The first anode plate of a fuel cell stack is a formed 0.1 mm foil of 316L, 420 x 150 mm with 8 mm corners. It needs a back, with coolant between the two at 1.5 bar and 380 A passing through to a copper collector.

Sizes in mm from the middle, u/v. Passages: air 31 x 48 at 186.5/44, coolant 25 x 40 at 189.5/-8, hydrogen 31 x 24 at 186.5/-48, and all again half a turn on about 0/4.

From its passage the coolant runs in 16 foil tunnels, 2.5 apart, which end at u 169.5. It must go on to the foil's gallery at u 157, though a seal lip holds the foil flat at u 167.5. The lip presses with 3.9 N/mm. Opposite it, a gasket in a 4 wide groove pushes back with 3.

The monitor's reference wire connects at -210/-32, through a slot 16 high. 1,000 a year.

The coolant has to pass under a lip where the foil is flat, so the way through is in this sheet. At each end 16 grooves, 1.2 mm wide and 0.3 mm deep, run from u 157 to 171.5. They overlap the foil's tunnels by 2 mm and end at the gallery. Between them 1.3 mm of solid steel carries the foil under the lip.

A second foil would be too weak here. Lip and gasket leave 0.9 N/mm across the 4 mm groove, a moment of 0.9 x 4 / 4 = 0.9 N·mm per mm. That is 540 MPa in 0.1 mm, far past yield. This sheet is 1.21 mm thick, and where the grooves leave 0.91 mm it sees 6.5 MPa.

It is 316L like the foil, so the two can be laser welded. Outline, passages and grooves are all laser work. A tab 10 mm high stands 5 mm out at v -32 for the reference wire.

The model, in FreeCAD:

```python
"""Front end sheet. The flat back of the first anode plate. Its tab takes the monitor's reference lead."""

import FreeCAD as App
import Part
from FreeCAD import Vector

CELL_W = 420
CELL_H = 150
CELL_R = 8
FIELD_V = 4  # field and passages lie this far above the middle, so that their floor drains into the air outlet
LAND_PITCH = 2.5
HEADER_OUT, HEADER_R = 202, 3
HEADERS = {"air": (40, 31, 48), "coolant": (-12, 25, 40), "hydrogen": (-52, 31, 24)}  # v in the field, width and height at +u; half a turn gives those at -u
GALLERIES = 4
GALLERY_U = 146.5
GALLERY_PITCH = 7
TUNNEL_LAP = 2  # here the coolant changes from the foil's tunnels to this sheet's grooves
LIP_IN = 167.5
LIP_COOLANT = 173.5
SENSE_TAB_L, SENSE_TAB_H, SENSE_TAB_V = 5, 10, -32  # beside the air outlet
END_SHEET_T, END_TUNNEL_W, END_TUNNEL_DEPTH = 1.21, 1.2, 0.3


def row(count, pitch, middle=0):
    return [middle + (k - (count - 1) / 2) * pitch for k in range(count)]


def block(u, v, width, height, thickness, z=0):
    """A box with its middle at u, v and its underside at z."""
    return Part.makeBox(width, height, thickness, Vector(u - width / 2, v - height / 2, z))


def rounded_block(u, v, width, height, radius, thickness):
    box = block(u, v, width, height, thickness)
    return box.makeFillet(radius, [e for e in box.Edges if e.BoundBox.ZLength > thickness / 2])


def passages():
    """u, v, width and height of the six openings that line up to form the supply and return passages."""
    return [(end * (HEADER_OUT - width / 2), FIELD_V + end * v, width, height) for end in (1, -1) for v, width, height in HEADERS.values()]


def header_holes():
    return [rounded_block(u, v, width, height, HEADER_R, END_SHEET_T) for u, v, width, height in passages()]


def at_both_ends(features):
    """Features at +u, given from the middle of the field, and their twins half a turn on."""
    return [(end * u, FIELD_V + end * v, *sizes) for end in (1, -1) for u, v, *sizes in features]


def tunnels():
    """u, v and length of the grooves at +u. They lead the coolant behind the lip, so that the lip lies on flat foil."""
    v, width, height = HEADERS["coolant"]
    change = (LIP_IN + LIP_COOLANT) / 2
    inner = row(GALLERIES, GALLERY_PITCH, GALLERY_U)[-1]
    outer = change + TUNNEL_LAP / 2
    return [((inner + outer) / 2, at, outer - inner) for at in row(int(height / LAND_PITCH), LAND_PITCH, v)]


def plate():
    body = rounded_block(0, 0, CELL_W, CELL_H, CELL_R, END_SHEET_T)
    tab = block(-CELL_W / 2, SENSE_TAB_V, 2 * SENSE_TAB_L, SENSE_TAB_H, END_SHEET_T)
    return body.fuse(tab).removeSplitter()


def end_tunnels():
    """The grooves at both ends, in the upper face, on which the foil lies."""
    return [
        block(u, v, length, END_TUNNEL_W, END_TUNNEL_DEPTH, END_SHEET_T - END_TUNNEL_DEPTH)
        for u, v, length in at_both_ends(tunnels())
    ]


sheet = plate().cut(header_holes() + end_tunnels())

result = sheet
Part.show(result)
```
